In each of a sprayer's eight blower heads, one wall holds the air duct in its carrier; the year's need is 480. All sizes run from the duct's axis. The duct is an aluminium tube, 180 mm across. The carrier is a U-shaped aluminium sheet whose open end meets the wall: its front lies 108 mm ahead of the axis, and its two sides are 125 mm above and below and run back to 45 mm behind. The carrier's front face slides on a bracket, so nothing may stand out there. Along the duct, screw heads begin 9 mm beyond the carrier's end, and one more head, at the duct's rear, stops 0.2 mm short of that end. A branch may push with 100 N at the head's mouth, 258 mm outside the wall. Spray and twigs reach all of it, and weight high on the mast should be low.

The wall joins a round tube to a U of sheet, and a flat plate welded to both is the lightest way. I use 3 mm 5052 aluminium, which welds to its neighbours. It is laser cut without a bend and tumbled, and powder coated only after welding. It leaves 6 mm to the screw heads outside. The one head inside clears it by only 0.2 mm, so the duct must be welded on the plate's outer face alone, in a jig that sets the duct by that screw's hole.

The hole is 180.4 mm, so the duct slides in before welding. The plate is 250 mm high, to meet both sides of the carrier. In front it ends 107 mm from the axis, 1 mm short of the sliding face, so its edge can't scrape.

At the rear there is nothing to join, so the corners are cut away and the plate ends 106 mm from the axis. That leaves a rim of nearly 16 mm behind the duct.

The branch's push gives 26 N m, or about 1 N per mm round the duct. Over the widest rim, 35 mm, that bends the plate with 24 MPa. Two 22 mm holes sit near the front corners.

The model, in CadQuery:

```python
"""Cradle wall."""

import cadquery as cq

BRACKET_T = 3
SLIDE_Y = -108
CRADLE_H = 125
CRADLE_REAR = 45
DUCT_D = 180

half = [(SLIDE_Y + 1, CRADLE_H, 6), (CRADLE_REAR, CRADLE_H, 10), (106, 50, 30)]

result = (
    cq.Workplane("YZ")
    .polyline([(y, z) for y, z, r in half] + [(y, -z) for y, z, r in half[::-1]])
    .close()
    .extrude(BRACKET_T)
)
for y, z, radius in half:
    result = (
        result.edges("|X")
        .filter(lambda e: abs(e.Center().y - y) < 0.01)
        .fillet(radius)
    )

duct = cq.Workplane("YZ").circle((DUCT_D + 0.4) / 2).extrude(BRACKET_T)
holes = (
    cq.Workplane("YZ")
    .pushPoints([(-84, -100), (-84, 100)])
    .circle(22 / 2)
    .extrude(BRACKET_T)
)
result = result.cut(duct).cut(holes)
```
